In a satellite's hydrazine tank the liquid floats freely. This part must lead it along the wall to the outlet at the bottom. Four are spaced at 90° round the tank's axis; four are needed a year.

Sizes are radius and height from the lower dome's centre:

- Lower dome: inside radius 148.5 mm, centre at height 0.
- Upper dome: the same radius, centre at height 3 mm.
- Between them lies a flat titanium ring, heights 0 to 3 mm, inner radius 144 mm. It carries the part.
- A screen cup of 20 mm radius and 20 mm height covers the outlet.
- Liquid must be drawn downward from anywhere near the wall, by surface tension alone.
- Permanent contact with hydrazine; no loose joints.

Liquid creeps toward the narrower part of a gap, so the gap to the wall has to shrink steadily toward the outlet. A plain arc does this if its centre is shifted. With an outer radius of 147 mm, centred 1 mm below the lower dome's centre, the gap is 5.5 mm at the top and 0.5 mm beside the screen cup. The ring's inner edge interrupts it at mid-height, so the flow past the ring has to be tested.

The arc is 20 mm wide and starts at 20.5 mm radius, 0.5 mm clear of the cup. A slot 3.3 mm high and about 3 mm deep slips over the ring's inner edge, which sets the height before welding. It doesn't set the tilt: with 0.3 mm of play over 3 mm of depth the arc can rock by about 6° either way, and 0.2° already moves its lower end by 0.5 mm, the whole gap there. A jig must therefore hold both ends in place during welding.

Grade 2 titanium welds to the ring and suits hydrazine. The shape is flat, so it is laser-cut from 1.5 mm sheet without bending.

The model, in FreeCAD:

```python
"""Tank vane. Weightless propellant creeps along the gap between vane and wall, which narrows from 5.5 at the top to 0.5 at the trap"""

import FreeCAD as App
import Part
from FreeCAD import Vector

TANK_R = 150
GIRTH_ID = 288
GIRTH_T = 3
VANE_R = 147
VANE_W = 20
VANE_T = 1.5
VANE_DROP = 1
TRAP_D = 40

center = Vector(0, -VANE_DROP, 0)
piece = Part.makeCylinder(VANE_R, VANE_T, center)
piece = piece.cut(Part.makeCylinder(VANE_R - VANE_W, VANE_T, center))
# Turn the seams to the side that is cut away
piece.rotate(center, Vector(0, 0, 1), 180)

half = Part.makeBox(TANK_R, 2 * TANK_R, VANE_T, Vector(TRAP_D / 2 + 0.5, -TANK_R, 0))
piece = piece.common(half)

notch = Part.makeBox(VANE_W, GIRTH_T + 0.3, VANE_T, Vector(GIRTH_ID / 2, -0.3 / 2, 0))
piece = piece.cut(notch)

result = piece
Part.show(result)
```
